- 1,500 a year, one for each bench heater.
- It lies on the floor of a steel tray under the heater and slows heat on its way to the plastic case below.
- Datum: centre of the tray's floor, upper face. The tray is 159 × 108 mm inside (x × y).
- Four ceramic standoffs, hexagons 8 mm across flats, come down at (±64, ±38) and must seat on bare steel.
- Already on the floor: nuts 6.3 mm across at (±40, ±38), a nut 7.9 mm across at (57, -19), and a cable grommet 15 mm across at (-12.5, 0). Screw ends reach at most 3.7 mm up.
- Overhead: a lead grommet in the +x wall comes down to 6.5 mm above the floor, and a thermal cut-out to 9 mm.
- The heater mat above runs at an estimated 185 °C, or 215 °C in a fault.
- The space stays dry. The pad carries no load, but must not shift when the unit is carried.

Heat from above and little height decide this part. Faced glass-fibre felt withstands the 215 °C fault case, and its adhesive back lies on the tray, the cooler side, where it stops the pad from shifting.

The felt is 6 mm thick, which leaves 0.5 mm under the lead grommet. At an assumed 0.04 W/mK it resists 0.006 / (0.04 × 0.0159) = 9.4 K for each watt.

At 158 × 107 mm, the pad has 0.5 mm to spare at each wall and covers nearly the whole floor.

Nine holes share one size, 10.5 mm. That passes the standoffs, 9.2 mm over their corners, so they stand on steel and not on soft felt. The same size clears the five nuts. An 18 mm hole leaves 1.5 mm round the cable grommet.

The outline and holes are all cut straight through, so one steel-rule die makes the pad in a single stroke. The outer corners have a 3 mm radius, to which the rule can be bent.

The part in build123d (millimetres):

```python
"""Insulation pad."""

from build123d import *

PITCH = 12.5
SENSOR_AT = (-PITCH, 0)
EARTH_AT = (57, -19)
STANDOFFS = [(x, y) for x in (-64, 64) for y in (-38, 38)]
CARRIER_SCREWS = [(x, y) for x in (-40, 40) for y in (-38, 38)]
GROMMET_D = 12
PAD, PAD_T, PAD_R = (158, 107), 6, 3
PAD_HOLES = [(STANDOFFS + CARRIER_SCREWS + [EARTH_AT], 10.5), ([SENSOR_AT], GROMMET_D + 6)]

with BuildPart() as pad:
    with BuildSketch():
        RectangleRounded(*PAD, PAD_R)
        for places, d in PAD_HOLES:
            with Locations(places):
                Circle(d / 2, mode=Mode.SUBTRACT)
    extrude(amount=PAD_T)

result = pad.part
```
